This is the structure of a robot's outer arm. Datum: elbow axis x 0, tool axis x −450, z from the table.

- Elbow gear, from below: seat z 499, flange Ø138, body Ø113, twelve M6 on a 125 circle.
- Roll gear, from above: seat z 538, flange Ø110, body Ø90, twelve M4 on a 102 circle.
- Bushing housing: face z 493, four M4, two Ø5 pins; two Ø16 shafts pass at x −381, y ±17.
- Cover and two 10 mm deck plates: rim z 585, outline x −523 to 98, 242 wide. Cover screws 16 mm in, square to the rim, from its points at x −400, −230, −5 (so at about x −396, −228, −8); deck screws M6, 17 mm in likewise, and one at x −511, y 0; two Ø5 pins for each plate.
- Stop bush Ø50 × 50 at x −216, base z 494; the inner arm pushes its peg sideways with 25 kN, at z 472 to 483.
- Panel legs: M5 at x −72 and −52, y ±75, z 530.
- Earth screw: M4 at x 20, y −74, z 534.
- User's fixings, from below: M4 at x −336 and −316, y ±48, z 498, and at x −188 and −168, y ±60, z 492.
- The inner arm's top is z 483.
- Tilt at the elbow: 540 N m, 910 in a crash.
- 400 a year.

Two gear seats, a stop socket and a curved rim in one rigid piece call for a casting. Milled from solid, it would start as a block of about 40 kg. At this volume I sand-cast it in A356 and machine the seats. The drawing must call for T6, since as cast the alloy has only about half the yield strength. Walls are 6 mm, but the roll gear's recess thins them to just under 5 mm beside its seat. The floor is 8 mm, and bosses and ribs have 2° of draft.

The elbow's tilt enters through a boss that rises 31 mm above the gear seat and is Ø142 at its top. Two 10 mm ribs run forward from it to the walls and five 6 mm ribs run to the rear. The boss ends at z 487, 4 mm above the inner arm.

The stop's 25 kN goes into a ribbed socket that rises to z 542 round most of the bush. A bead inside the rim, from the front cover screws back, feeds metal to the screw bosses as the casting freezes.

The cover's screws come from below, in notches cut up the outside, so none shows from above. The rim is milled flat, since the deck plates close the tray into a box there.

The model, in build123d:

```python
"""Chassis."""

import math
from functools import cache
from types import SimpleNamespace as Sizes
from build123d import *

ARM1 = 550
ARM2 = 450
PITCH = {3: 0.5, 4: 0.7, 5: 0.8, 6: 1, 8: 1.25, 10: 1.5}
CLEAR = {3: 3.4, 4: 4.5, 5: 5.5, 6: 6.6, 8: 9, 10: 11}
RUN_OUT = 2.5  # pitches drilled beyond a blind thread
REAM_STOCK = 0.2  # a reamed hole is drilled this much smaller
LEAD_IN = 0.5  # chamfer of seats and spigots
PRESS = 0.03  # in aluminium, the seat of a pressed bearing or dowel is this much under it
DOWEL_D = 5
DOWEL_DEPTH = 6.5
DOWEL_PLAY = 0.03
ZERO_MARK = 3  # a joint is at zero when a key of this width lies in the notches of both its links


def mirrored(*points):
    return [(x, side * y) for x, y in points for side in (1, -1)]


def corners(x, y, centre=0):
    return mirrored((centre - x, y), (centre + x, y))


def circle_of(pcd, count, start=0, centre=0):
    angles = [math.radians(start + 360 * k / count) for k in range(count)]
    return [(centre + pcd / 2 * math.cos(a), pcd / 2 * math.sin(a)) for a in angles]


EARTH_THREAD = 9
MARK_H = 7
MOTOR_750 = Sizes(square=80, pilot=70, pilot_h=3, pcd=90, screw=6, shaft=19, shaft_l=35, key=6, key_up=2.5, length=107, brake=0, socket=14, rated=2.39, peak=8.36)
J2_GEAR = Sizes(flange=138, flange_h=14, body=113, body_h=42, out=88, out_h=20, ring_pcd=125, ring_screw=6, out_pcd=62, out_screw=10, rear_pcd=104, oring=91,
                pins=96, waist=50, bearing=102, bearings=(-29, 0), dowel_pcd=75, port=-67.5, motor=MOTOR_750)
RING_THREAD = 15
J4_GEAR = Sizes(flange=110, flange_h=12, body=90, body_h=22, mesh=63.5, bore=29, out=60, out_h=37, in_h=20, pcd=102, grip=7.5, out_pcd=50, spigot=36)
TOOL_X, GUIDE_X, GUIDE_Y = -ARM2, 69, 17
GUIDES = mirrored((GUIDE_X, GUIDE_Y))
SEAM = 585
PLAN = [
    (-523, 0, 3, 620, 19, 3, 552, 10),
    (-517, 23, 3, 621, 19, 3, 552, 10),
    (-500, 43, 4, 625, 21, 3, 552, 10),
    (-470, 63, 5, 632, 26, 3, 551, 12),
    (-435, 76, 6, 642, 32, 5, 549, 23),
    (-398, 86, 7, 651, 40, 7, 547, 32),
    (-318, 101, 8, 666, 51, 9, 538, 41),
    (-228, 112, 9, 681, 55, 10, 532, 37),
    (-130, 120, 10, 693, 59, 11, 529, 32),
    (-70, 121, 11, 698, 60, 12, 529, 29),
    (-15, 118, 12, 701, 61, 12, 529, 27),
    (30, 107, 13, 704, 61, 13, 529, 28),
    (68, 85, 14, 705, 60, 14, 529, 30),
    (91, 47, 14, 706, 57, 14, 529, 30),
    (98, 0, 14, 706, 55, 14, 529, 30),
]
LOFT_BOTTOM = 490
KEEL = [(-540, 530), (-430, 516), (-347, 507), (-225, 500), (-80, 496), (120, 496)]
COVER_GATE = Sizes(at=max(PLAN, key=lambda row: row[1])[:2], w=6, room=10, deep=0.8)  # under the rim, where it is widest; its stub lies in a recess of the chassis
TIE_R = (29, 20)  # round the tool shaft and round each guide; the boss for the bushing housing stands out from this outline
GUIDE_HOLE = 20
LUGS = [(-400, 547), (-230, 532), (-5, 532)]  # x of the rim points from which each pair of cover screws stands in, and the height of their notches
LUG_INSET = 16
NOTCH_W = 12
FLUTE_W, FLUTE_L, FLUTE_LEANS = 10, 42, (17, 17, 8, 8)  # the rear notches run out along the leaning wall
CHASSIS_WALL, CHASSIS_FLOOR, LUG_BOSS, DRAFT = 6, 8, 20, 2
RIM_BEAD = Sizes(w=14, h=12, run_out=12)  # inside the rim, back from the front cover screws: it feeds the bosses along the thin wall as the casting freezes
NOSE_TOP, NOSE_BOSS, NOSE_BLEND = 493, [(19, 493), (22.5, 531)], 6
NOSE_SCREWS = mirrored((-35, 22), (92, 39.5))
NOSE_DOWELS = mirrored((42, 36))
NOSE_THREAD = 9.5
NOSE_BORE = 64
ELBOW_R, ELBOW_Z, ELBOW_TOP, J2_SEAT = 75, 487, 530, 499
J2_STOP = (-216, 0)
STOP_Z = 491
PEG_BUSH = (50, 20, 50)
SOCKET = Sizes(r=33, floor=STOP_Z + 3, mouth=40, top=542, rib=534)
USER_PADS, USER_PAD, USER_PITCH = [(-326, 48, 498), (-178, 60, 492)], (34, 14), 20
J4_SEAT, J4_THREAD, J4_BOSS = 538, 7.5, Sizes(x=TOOL_X - 8, r=66, z=540)
J4_FLOOR = J4_SEAT - J4_GEAR.body_h - 1
CROSS_RIB, ELBOW_RIBS, ELBOW_RIB_TOP = (-335, 538), (0, 50, -50, 75, -75), ELBOW_TOP - 4
FRONT_RIBS = Sizes(angles=(130, -130), r=100, l=80, w=10)  # from the elbow boss through the legs' pads to the walls, clear of the cover screws' notches
EARTH_BOSS = Sizes(at=(20, -74), r=7, z=534)
NUT_BRIDGE = Sizes(half=[(-517, 10), (-497, 36), (-467, 56), (-424, 72), (-323, 92)], screws=(-432, -366), dowels=CROSS_RIB[0], nose=[(-511, 0, 180)])
MOTOR_BRIDGE = Sizes(half=[(-291, 96), (-228, 104), (-95, 113), (-95, 52), (-52, 52)], screws=(-268, -192, -108), dowels=-150, nose=[])
BRIDGE_THREAD = 12
BRIDGE_INSET = 17
BRIDGE_BOSS = 14
LEG = Sizes(x=-62, t=4, r=4, pad=530, thread=10, foot_w=36, foot_in=62, foot_out=82, top_w=118, top_out=48, tab_w=18, tab_in=30)
LEG_SCREWS = corners(10, 75, LEG.x)
LEG_PADS = mirrored((LEG.x, 73))
LEG_PAD = (40, 20)
LOW = (Align.CENTER, Align.CENTER, Align.MIN)
FLIP = Rot(180, 0, 0)


def above(points, z):
    return [Pos(x, y, z) for x, y in points]


def below(points, z):
    return [Pos(x, y, z) * FLIP for x, y in points]


def rod(d, z0, z1, mode=Mode.ADD):
    with Locations((0, 0, z0)):
        Cylinder(d / 2, z1 - z0, align=LOW, mode=mode)


def bore(d, z0, z1):
    rod(d, z0, z1, Mode.SUBTRACT)


def block(x, y, z0, z1, mode=Mode.ADD):
    with Locations((0, 0, z0)):
        Box(x, y, z1 - z0, align=LOW, mode=mode)


def holes(places, d, depth):
    with Locations(*places):
        bore(d, -depth, 0)


def seats(places, d, depth):
    """Bores with a lead-in."""
    with Locations(*places):
        bore(d, -depth, 0)
        with Locations((0, 0, -LEAD_IN)):
            Cone(d / 2, d / 2 + LEAD_IN, LEAD_IN, align=LOW, mode=Mode.SUBTRACT)


def tapped(places, size, depth):
    """Blind threads, with the tap drill's run-out."""
    holes(places, size, depth)
    holes(places, tap_drill(size), depth + RUN_OUT * PITCH[size])


def dowel_holes(places, press=-DOWEL_PLAY, d=DOWEL_D, depth=DOWEL_DEPTH):
    """Blind and reamed, with the drill's run-out."""
    seats(places, d - press, depth)
    holes(places, d - REAM_STOCK, depth + 1)


def tap_drill(size):
    return {8: 6.8}.get(size, size - PITCH[size])


def notches(places, width, depth, reach=30):
    """Screw pockets that are open toward each place's +x."""
    with Locations(*places):
        bore(width, -depth, 0)
        with Locations((reach / 2, 0)):
            block(reach, width, -depth, 0, Mode.SUBTRACT)


def shifted(points, by):
    return [(x + by[0], y + by[1]) for x, y in points]


def half_ring(half, out=lambda row: 0, z=lambda row, x: 0):
    """Half a closed line through the rows (x, y, ...), moved outward by out(row), at the heights z(row, x)."""
    run = [0]
    for a, b in zip(half, half[1:]):
        run.append(run[-1] + math.dist(a[:2], b[:2]))

    def through(points):
        nose, tail = (math.dist(points[i][:2], points[j][:2]) / abs(run[i] - run[j]) for i, j in ((0, 1), (-1, -2)))
        return Edge.make_spline(points, [(0, nose, 0), (0, -tail, 0)], parameters=run, scale=False)

    line, points = through([(*row[:2], 0) for row in half]), []
    for row in half:
        way = line.tangent_at(Vector(*row[:2]))
        x, y = row[0] - way.Y * out(row), row[1] + way.X * out(row)
        points.append((x, y, z(row, x)))
    return through(points)


def closed(half):
    return Wire([half, half.mirror(Plane.XZ)])


def creased(rings):
    """A solid with straight bands between half rings."""
    bands = [Face.make_surface_from_curves(a, b) for a, b in zip(rings, rings[1:])]
    return Solid(Shell([*bands, *(band.mirror(Plane.XZ) for band in bands), Face(closed(rings[0])), Face(closed(rings[-1]))])).fix()


def egg(out=0, z=0, x=0):
    """The outline round the tool shaft and its two guides."""
    front, rear = TIE_R[0] + out, TIE_R[1] + out
    angle = math.atan2(GUIDE_Y, GUIDE_X) + math.acos((front - rear) / math.hypot(GUIDE_X, GUIDE_Y))
    a, b = (x + front * math.cos(angle), front * math.sin(angle)), (x + GUIDE_X + rear * math.cos(angle), GUIDE_Y + rear * math.sin(angle))
    c = (x + GUIDE_X + rear, GUIDE_Y)
    with BuildSketch(Plane.XY.offset(z)) as outline:
        with BuildLine():
            ThreePointArc((a[0], -a[1]), (x - front, 0), a)
            Line(c, (c[0], -c[1]))
            for s in (1, -1):
                Line((a[0], s * a[1]), (b[0], s * b[1]))
                RadiusArc((b[0], s * b[1]), (c[0], s * c[1]), s * rear)
        make_face()
    return outline.sketch


def egg_loft(tiers, x=TOOL_X):
    return Solid.make_loft([egg(out, z, x).face().outer_wire() for out, z in tiers], ruled=True)


@cache
def along_rim(x, inset):
    """Two places, left and right, that stand in from the seam at x: x, y and the way out to the skin."""
    seam = half_ring(PLAN)
    at = min((seam @ (k / 1000) for k in range(1001)), key=lambda p: abs(p.X - x))
    way = seam.tangent_at(at)
    return [(round(at.X + way.Y * inset, 2), s * round(at.Y - way.X * inset, 2), s * math.degrees(math.atan2(way.X, -way.Y))) for s in (1, -1)]


def lug_places():
    """Each cover screw, with the height of its notch."""
    return [(*place, z) for x, z in LUGS for place in along_rim(x, LUG_INSET)]


def bridge_bosses(bridge):
    """Those of its screws, then the two of its dowels."""
    return bridge.nose + [place for x in (*bridge.screws, bridge.dowels) for place in along_rim(x, BRIDGE_INSET)]


def bridge_screws(bridge):
    return [place[:2] for place in bridge_bosses(bridge)[:-2]]


def bridge_dowels(bridge):
    return [place[:2] for place in bridge_bosses(bridge)[-2:]]


BRIDGE_BOSSES, BRIDGE_SCREWS, BRIDGE_DOWELS = (places(NUT_BRIDGE) + places(MOTOR_BRIDGE) for places in (bridge_bosses, bridge_screws, bridge_dowels))


def rim_bosses():
    """Along the chassis's wall: x, y, the way out to the skin, and the width."""
    return [(*place[:3], LUG_BOSS) for place in lug_places()] + [(*place, BRIDGE_BOSS) for place in BRIDGE_BOSSES]


def flute_places():
    return [Pos(x, y, z - 7) * Rot(0, 0, angle) * Rot(0, lean, 0) for (x, y, angle, z), lean in zip(lug_places()[2:], FLUTE_LEANS)]


def chassis_body(wall=0, floor=0):
    with BuildPart() as part:
        with BuildSketch(Plane.XZ):
            with BuildLine():
                keel = Spline(*[(x, z + floor) for x, z in KEEL])
                Polyline(keel @ 1, (KEEL[-1][0], SEAM + 20), (KEEL[0][0], SEAM + 20), keel @ 0)
            make_face()
        extrude(amount=140, both=True)
        add(creased([half_ring(PLAN, lambda row: -wall, lambda row, x: SEAM + wall / 6),
                     half_ring(PLAN, lambda row: -row[5] - wall, lambda row, x: row[6] + wall / 5),
                     half_ring(PLAN, lambda row: -row[7] - wall * 1.1, lambda row, x: LOFT_BOTTOM)]), mode=Mode.INTERSECT)
    return part.part


def boss(points, radius, face, root):
    """Round cast bosses that grow by the draft from their face to their root; the small fillets there aren't drawn"""
    wide = radius + abs(face - root) * math.tan(math.radians(DRAFT))
    with Locations(*above(points, min(face, root))):
        Cone(*((wide, radius) if face > root else (radius, wide)), abs(face - root), align=LOW)


def pad(points, length, width, face, root, angle=0):
    """Oblong cast pads and ribs, likewise."""
    with BuildSketch(Plane.XY.offset(face)) as top:
        with Locations(*points):
            SlotOverall(length, width, rotation=angle)
    grow = 2 * abs(face - root) * math.tan(math.radians(DRAFT))
    with BuildSketch(Plane.XY.offset(root)) as bottom:
        with Locations(*points):
            SlotOverall(length + grow, width + grow, rotation=angle)
    for ends in zip(top.sketch.faces().sort_by(Axis.Y), bottom.sketch.faces().sort_by(Axis.Y)):
        loft(ends, ruled=True)


def rim_bead():
    """All that lies outside the bead's inner face."""
    bead, front = RIM_BEAD, lug_places()[0][0]
    foot = SEAM - bead.h - bead.run_out
    with BuildPart() as part:
        with Locations((front + ARM1 / 2, 0)):
            block(ARM1, 300, foot + 1, SEAM + 2)
        add(creased([half_ring(PLAN, lambda row: -inset, lambda row, x: z) for inset, z in ((bead.w, SEAM + 3), (bead.w, SEAM - bead.h), (0, foot))]), mode=Mode.SUBTRACT)
    return part.part


def chassis_room(stock=0):
    """The room inside the casting, with stock on the faces of its pads."""
    root = LOFT_BOTTOM - 2
    with BuildPart() as inside:
        boss([(0, 0)], ELBOW_R - 4, ELBOW_TOP, root)
        for x, y, angle, width in rim_bosses():
            pad(shifted(circle_of(20, 1, angle), (x, y)), width + 20, width, SEAM + 2, root, angle)
        boss([J2_STOP], SOCKET.r - 1, SOCKET.top, root)
        pad([J2_STOP], 230, CHASSIS_WALL, SOCKET.rib, root, 90)
        boss([EARTH_BOSS.at], EARTH_BOSS.r, EARTH_BOSS.z + stock, root)
        boss([(J4_BOSS.x, 0)], J4_BOSS.r, J4_BOSS.z, root)
        pad(LEG_PADS, *LEG_PAD, LEG.pad + stock, root)
        pad([(CROSS_RIB[0], 0)], 200, CHASSIS_WALL, CROSS_RIB[1], root, 90)
        for angle in ELBOW_RIBS:
            pad(circle_of(190, 1, angle), 64, CHASSIS_WALL, ELBOW_RIB_TOP, root, angle)
        for angle in FRONT_RIBS.angles:
            pad(circle_of(2 * FRONT_RIBS.r, 1, angle), FRONT_RIBS.l, FRONT_RIBS.w, ELBOW_RIB_TOP, root, angle)
    with BuildPart() as room:
        add(chassis_body(CHASSIS_WALL, CHASSIS_FLOOR))
        with BuildSketch(Plane.XY.offset(NOSE_TOP + 10)):
            with Locations((TOOL_X + GUIDE_X + 3, 0)):
                RectangleRounded(46, 60, 14)
        extrude(amount=25, taper=-3)
        add(rim_bead(), mode=Mode.SUBTRACT)
        add(inside.part, mode=Mode.SUBTRACT)
    return room.part


def chassis_outside(stock=0):
    with BuildPart() as bosses:
        boss([(0, 0)], ELBOW_R, ELBOW_Z - stock, ELBOW_Z + 27)
        boss([J2_STOP], SOCKET.r, STOP_Z - stock, STOP_Z + 14)
        for x, y, z in USER_PADS:
            pad(mirrored((x, y)), *USER_PAD, z - stock, z + 11)
    with BuildPart() as part:
        add(chassis_body())
        (low, z0), high = NOSE_BOSS
        add(egg_loft([(low - stock / 8, z0 - stock), high]))
        fillet(part.edges(Select.NEW), NOSE_BLEND)
        add(bosses.part)
    return part.part


USER_HOLES = [(mirrored((x - USER_PITCH / 2, y), (x + USER_PITCH / 2, y)), z) for x, y, z in USER_PADS]
J4_RING = circle_of(J4_GEAR.pcd, 12, 15, TOOL_X)
GATE_RECESS = Pos(*COVER_GATE.at, SEAM) * Rot(0, 0, 90) * Pos(-2 * CHASSIS_WALL, 0)

gear, tool = J2_GEAR, (TOOL_X, 0)
with BuildPart() as machined:
    block(1200, 300, STOP_Z - 10, SEAM + 10)
    seats(below([(0, 0)], ELBOW_Z), gear.flange + 1, J2_SEAT - ELBOW_Z)
    seats(below([(0, 0)], J2_SEAT), gear.body, 40)
    tapped(below(circle_of(gear.ring_pcd, 12, 15), J2_SEAT), gear.ring_screw, RING_THREAD)
    seats(above([J2_STOP], SOCKET.top), PEG_BUSH[0], SOCKET.top - SOCKET.floor)
    holes(below([J2_STOP], STOP_Z), SOCKET.mouth, SOCKET.floor - STOP_Z)
    for points, z in USER_HOLES:
        tapped(below(points, z), 4, 6)
    holes(below([(0, -ELBOW_R)], ELBOW_Z), ZERO_MARK, MARK_H)
    holes(below([tool], J4_SEAT), J4_GEAR.flange + 1, SEAM - J4_SEAT)
    seats(above([tool], J4_SEAT), J4_GEAR.body, J4_SEAT - J4_FLOOR)
    holes(above([tool], J4_SEAT), NOSE_BORE, J4_SEAT - NOSE_TOP)
    tapped(above(J4_RING, J4_SEAT), 4, J4_THREAD)
    holes(below(shifted(GUIDES, tool), NOSE_TOP), GUIDE_HOLE, J4_SEAT - NOSE_TOP)
    tapped(below(shifted(NOSE_SCREWS, tool), NOSE_TOP), 4, NOSE_THREAD)
    dowel_holes(below(shifted(NOSE_DOWELS, tool), NOSE_TOP))
    for x, y, angle, z in lug_places():
        notches([Pos(x, y, z) * Rot(0, 0, angle)], NOTCH_W, z - LOFT_BOTTOM)
    notches(flute_places(), FLUTE_W, FLUTE_L)
    holes(above([place[:2] for place in lug_places()], SEAM), CLEAR[4], 60)
    notches([GATE_RECESS], COVER_GATE.room, COVER_GATE.deep)
    tapped(above(BRIDGE_SCREWS, SEAM), 6, BRIDGE_THREAD)
    dowel_holes(above(BRIDGE_DOWELS, SEAM), PRESS)
    tapped(above(LEG_SCREWS, LEG.pad), 5, LEG.thread)
    tapped(above([EARTH_BOSS.at], EARTH_BOSS.z), 4, EARTH_THREAD)
with BuildPart() as part:
    add(chassis_outside())
    add(chassis_room(), mode=Mode.SUBTRACT)
    add(machined.part, mode=Mode.INTERSECT)

result = part.part
```
